Last piece of a robot arm, between wrist and tool; 3,000 a year. Datum: the wrist's face, z toward the wrist.

Wrist side: a 67.94 mm spigot, 6.5 deep; ten M3 screws on a 76 mm circle, the first at +x, that reach 6.5 mm in; an M3 × 8 lock screw entering radially at +y, z −3.5. The wrist is 90 mm across.

Tool side, to ISO 9409-1-50-4-M6: a 63 mm spigot, a 31.5 mm recess, four M6 on 50 mm at 45°, and one 6 mm dowel at −y on the same circle.

Inside it houses a round circuit board, 63 × 1.6 mm, on three M2.5 screws on 56 mm, one of them at +y, with 8 mm of room for plugs and wires above and 2 mm for solder below. An M8 panel socket with a 10 mm hexagon faces −y.

The wrist's brake can twist it with 63 N m. Splashes must not reach the board.

It is a round cup with two standard faces, so I turn it from 6061-T6, then drill and tap it.

The board lies on a ledge 16.5 mm below the wrist's face, which leaves clear height above it under the spigot. A 51 mm well, 2.5 mm deeper, keeps the solder joints off the metal. The floor between that well and the 6 mm tool recess is 5.5 mm.

Total height is 30.5 mm, and the M6 threads decide much of it. They are 8 mm deep, their drill holes reach 10, and 1.5 mm of metal remains under the well. That needs flat-bottomed holes: the point of a 5 mm drill is 1.5 mm long, and below 10 mm of full bore it would come out in the well. So the drill stops with its point at 10 mm, and a 5 mm end mill squares the bottom. The holes stay blind, so splashes can't creep along a screw to the board. Two threads do run through the wall, the lock screw's and the socket's, and bare they would let splashes in. So I have both coated all round with thread locker, which seals them. It is the low-strength kind, as the lock screw's 1.5 mm key could round out its socket against a stronger one.

The wall is 11 mm thick and carries the ten M3 threads. At −y it has a flat pocket, 14 × 16 mm, as a seat for the socket's hexagon. The edge toward the tool is chamfered by 3 mm.

The part in CadQuery (millimetres):

```python
"""Tool flange."""

import math
import cadquery as cq

TOOL_H, TOOL_SPIGOT, TOOL_SPIGOT_H, TOOL_RECESS, TOOL_RECESS_H, TOOL_CIRCLE, TOOL_DOWEL, TOOL_THREAD = 30.5, 63, 6.5, 31.5, 6, 50, 6, 8
TOOL_LEDGE = 16.5
TOOL_WELL = 51
TOOL_BOARD_SCREWS = 56
SOCKET_Z = -11
SOCKET_SEAT = 42
SOCKET_POCKET = (14, 16, 3.5)
PITCH = {2: 0.4, 2.5: 0.45, 3: 0.5, 4: 0.7, 5: 0.8, 6: 1, 8: 1.25, 16: 1.5}
HEX_HEAD = {3: (5.5, 2, 7, 0.5), 4: (7, 2.8, 9, 0.8), 6: (10, 4, 12, 1.6)}  # flats, height, washer, its thickness
KEYHOLES = 10
ALIGN_Z = -3.5
ALIGN_THREAD = 6
ALIGN_BORE = 4
SMALL_LINK = dict(screw=3, length=10, circle=76, rim=3, pilot=68)
SMALL_R = 45


def broken(profile):
    """A profile of (r, z) corners; a third number chamfers that corner."""
    points = []
    for before, corner, after in zip(profile[-1:] + profile[:-1], profile, profile[1:] + profile[:1]):
        if len(corner) == 2:
            points.append(corner)
            continue
        for other in (before, after):
            share = corner[2] / math.dist(corner[:2], other[:2])
            points.append((corner[0] + (other[0] - corner[0]) * share, corner[1] + (other[1] - corner[1]) * share))
    return points


def bore(seat, diameter, depth):
    return seat.circle(diameter / 2).extrude(-depth)


def tap_drill(thread):
    return round(thread - PITCH[thread] + 0.001, 1 if thread > 3 else 2)


def tapped(seat, thread, depth):
    """A blind thread, with the tap drill's hole two pitches further."""
    return bore(seat, thread, depth).union(bore(seat, tap_drill(thread), depth + 2 * PITCH[thread]))


def link_thread(link):
    return round(link["length"] - link["rim"] - HEX_HEAD[link["screw"]][3] + 1.6 * PITCH[link["screw"]], 1)


def link_seat(body, link, outside):
    """The seat for the wrist: ten tapped holes, and the lock screw's hole."""
    pilot = link["pilot"] / 2
    screws = cq.Workplane("XY").polarArray(link["circle"] / 2, 0, 360, KEYHOLES)
    lock = cq.Workplane("ZX", origin=(0, outside + 1, ALIGN_Z))
    return (
        body.cut(tapped(screws, link["screw"], link_thread(link)))
        .cut(bore(lock, ALIGN_BORE, outside + 1 - pilot - ALIGN_THREAD))
        .cut(bore(lock, 3, outside + 2 - pilot))
    )


def tool_flange_profile():
    room, shoulder, floor = SMALL_LINK["pilot"] / 2, TOOL_SPIGOT_H - TOOL_H, TOOL_RECESS_H - TOOL_H
    return [(0, floor), (TOOL_RECESS / 2, floor), (TOOL_RECESS / 2, -TOOL_H, 0.5), (TOOL_SPIGOT / 2, -TOOL_H, 0.5), (TOOL_SPIGOT / 2, shoulder), (SMALL_R, shoulder, 3), (SMALL_R, 0, 0.4),
            (room, 0, 0.5), (room, -TOOL_LEDGE), (TOOL_WELL / 2, -TOOL_LEDGE), (TOOL_WELL / 2, -TOOL_LEDGE - 2.5), (0, -TOOL_LEDGE - 2.5)]


socket = cq.Workplane("XZ", origin=(0, -SOCKET_SEAT, SOCKET_Z))
pocket_h, pocket_w, pocket_r = SOCKET_POCKET
pocket = socket.rect(pocket_w, pocket_h).extrude(SMALL_R - SOCKET_SEAT).edges("|Y").fillet(pocket_r)

flange = cq.Workplane("XZ").polyline(broken(tool_flange_profile())).close().revolve(360, (0, 0, 0), (0, 1, 0))
flange = link_seat(flange, SMALL_LINK, SMALL_R)

tool_face = cq.Plane(origin=(0, 0, -TOOL_H), xDir=(1, 0, 0), normal=(0, 0, -1))
tool_screws = cq.Workplane(tool_face).polarArray(TOOL_CIRCLE / 2, 45, 360, 4)
dowel = cq.Workplane(tool_face).pushPoints([(0, TOOL_CIRCLE / 2)])
board_screws = cq.Workplane("XY", origin=(0, 0, -TOOL_LEDGE)).polarArray(TOOL_BOARD_SCREWS / 2, 90, 360, 3)

flange = (
    flange.cut(tapped(tool_screws, 6, TOOL_THREAD))
    .cut(bore(dowel, TOOL_DOWEL, TOOL_THREAD))
    .cut(tapped(board_screws, 2.5, 5.5))
    .cut(pocket)
    .cut(bore(socket, 8, 12))  # through the wall, like the lock screw's hole: low-strength thread locker seals both threads
)

result = flange
```
